A plastic tube rotor, 12 mm thick with a 33 mm bore, needs a core that centres it on a spindle, and users lift the 4.4 N rotor out by this core for washing. From the core's seat on a 34 mm spindle flange, the rotor's underside is at 13 mm and its top at 25 mm, with three screw pilots on a 45 mm circle underneath. The spindle is 11.95 mm thick, tapers above 5 mm height and ends at 23.5 mm; a 4 mm cross pin, 30 mm long, sits at 5.5 mm and drives with up to 0.56 N m. A hand knob clamps at 27 mm through an 18 mm collar, and its skirt, 35 mm inside, comes down to 31 mm. Solvent vapour is present. We build 1,500 a year.

Plastic would wear and creep at a clamped, often removed fit, so the core is aluminium. It is turned, then the groove is milled.

The body is 33.08 mm across, a light press in the rotor's bore. A 54 mm flange, 3 mm thick, lies under the rotor and takes three screws, which hold it if the press relaxes.

The 12 mm bore runs with 0.05 mm of play on the spindle. A 2 mm lead-in at the bottom helps the user find the nose. Across the underside runs a groove 5 mm wide and 8 mm deep. It clears the 4 mm pin on every side, so the pin only drives and the spindle's flange alone sets the height.

The body rises to 36 mm, 11 mm above the rotor, as a finger grip. It fits inside the knob's skirt. A 20 mm recess takes the collar down to a floor at 27 mm, above the spindle's end, so the knob clamps the hub.

The model, in OpenSCAD:

```openscad
// Rotor hub.

$fn = 96;
eps = 0.01;

M3_CLEAR = 3.4;
ROTOR_T = 12;
ROTOR_TOP = 25;
ROTOR_UNDER = ROTOR_TOP - ROTOR_T;
ROTOR_BORE = 33;
HUB_D = ROTOR_BORE + 0.08;  // the hub rises into the knob's skirt and is the rotor's grip
HUB_H = 36;
HUB_RECESS = 20;
HUB_FLOOR = 27;
HUB_CHAMFER = 0.5;
HUB_BORE = 12;
HUB_LEAD = 2;
HUB_GROOVE = [5, 8];  // width, depth
HUB_FLANGE = 54;
HUB_FLANGE_T = 3;
HUB_PCD = 45;
HUB_SCREWS = [90, 210, 330];  // angles on the pitch circle


module rod(d, z0, z1) {
    translate([0, 0, z0])
        cylinder(d = d, h = z1 - z0);
}

module slab(w, l, z0, z1) {
    translate([-w / 2, -l / 2, z0])
        cube([w, l, z1 - z0]);
}

module chamfered_rod(d, h, c) {
    rotate_extrude()
        polygon([
            [0, 0], [d / 2 - c, 0], [d / 2, c],
            [d / 2, h - c], [d / 2 - c, h], [0, h]
        ]);
}

module hub() {
    difference() {
        union() {
            chamfered_rod(HUB_D, HUB_H, HUB_CHAMFER);
            rod(HUB_FLANGE, ROTOR_UNDER - HUB_FLANGE_T, ROTOR_UNDER);
        }
        rod(HUB_RECESS, HUB_FLOOR, HUB_H + eps);

        // bore with its lead-in at the bottom
        rod(HUB_BORE, -eps, HUB_H + eps);
        translate([0, 0, -eps])
            cylinder(r1 = HUB_BORE / 2 + HUB_LEAD + eps, r2 = HUB_BORE / 2, h = HUB_LEAD + eps);

        slab(HUB_D + 2, HUB_GROOVE[0], -eps, HUB_GROOVE[1]);

        for (a = HUB_SCREWS)
            rotate([0, 0, a])
                translate([HUB_PCD / 2, 0, 0])
                    rod(M3_CLEAR, -eps, HUB_H + eps);
    }
}

hub();
```
